A rod 3.97 mm thick slides through this guide, in and out of the cold end of a hot-air engine, with a 10 mm stroke at up to 1,500 rpm. The guide mounts in a 7 mm bore in the cooler's flat end face, the datum; an air port crosses that bore from 4.5 mm inside. Outside, a fork on the rod comes to 19 mm from the face. The rod carries a light displacer whose nose reaches 50.5 mm inside the face, with 0.75 mm of air round it, and the guide alone must keep it centred to about 0.1 mm. It also has to hold 0.25 bar without a rubbing seal, dry, at about 70 °C. 10,000 a year are wanted.

Length does both jobs here: it keeps the rod straight and throttles the leak. The bore is 18.5 mm long and reamed to 4 mm, so the rod has 0.03 mm of play. At the displacer's nose, 46.5 mm beyond the guide, this allows 0.015 + 46.5 x 0.03 / 18.5 = 0.09 mm.

Brass C360 runs well against a steel rod without oil and cuts freely. The seat and the bore are made in one chucking, so they share an axis.

The tail is 6.96 mm across and 4 mm long, and stops 0.5 mm short of the air port. Its 0.04 mm of play takes retaining compound, which seals the joint and, unlike a press fit, doesn't close the bore. A flange 10 mm across stops on the cooler's face. Behind it the body narrows through a cone to 7 mm and ends 14.5 mm out, 4.5 mm clear of the fork.

CAD program (FreeCAD, mm):

```python
"""Guide. Its shoulder is at z = 0, and the part that is bonded into the cooler above it."""

import FreeCAD as App
import Part
from FreeCAD import Vector

EDGE = 0.3
GUIDE_BORE, GUIDE_D, GUIDE_L = 4, 7, 14.5
GUIDE_FLANGE_D, GUIDE_FLANGE_L, GUIDE_CONE = 10, 2.5, 3
GUIDE_SEAT_D, GUIDE_SEAT_L, GUIDE_BOND = 7, 4, 0.04  # bonded, which seals it and leaves its bore true

seat_d = GUIDE_SEAT_D - GUIDE_BOND
cone_z = -GUIDE_FLANGE_L - GUIDE_CONE

stem = Part.makeCylinder(GUIDE_D / 2, GUIDE_L + cone_z, Vector(0, 0, -GUIDE_L))
cone = Part.makeCone(GUIDE_D / 2, GUIDE_FLANGE_D / 2, GUIDE_CONE, Vector(0, 0, cone_z))
flange = Part.makeCylinder(GUIDE_FLANGE_D / 2, GUIDE_FLANGE_L, Vector(0, 0, -GUIDE_FLANGE_L))
seat = Part.makeCylinder(seat_d / 2, GUIDE_SEAT_L)
guide = stem.multiFuse([cone, flange, seat]).removeSplitter()

# the outer edges of the two ends
end_edges = [
    e for e in guide.Edges
    if any(all(abs(v.Z - z) < 1e-6 for v in e.Vertexes) for z in (-GUIDE_L, GUIDE_SEAT_L))
]
guide = guide.makeChamfer(EDGE, end_edges)

bore = Part.makeCylinder(GUIDE_BORE / 2, GUIDE_L + GUIDE_SEAT_L + 2, Vector(0, 0, -GUIDE_L - 1))
guide = guide.cut(bore)

result = guide
Part.show(result)
```
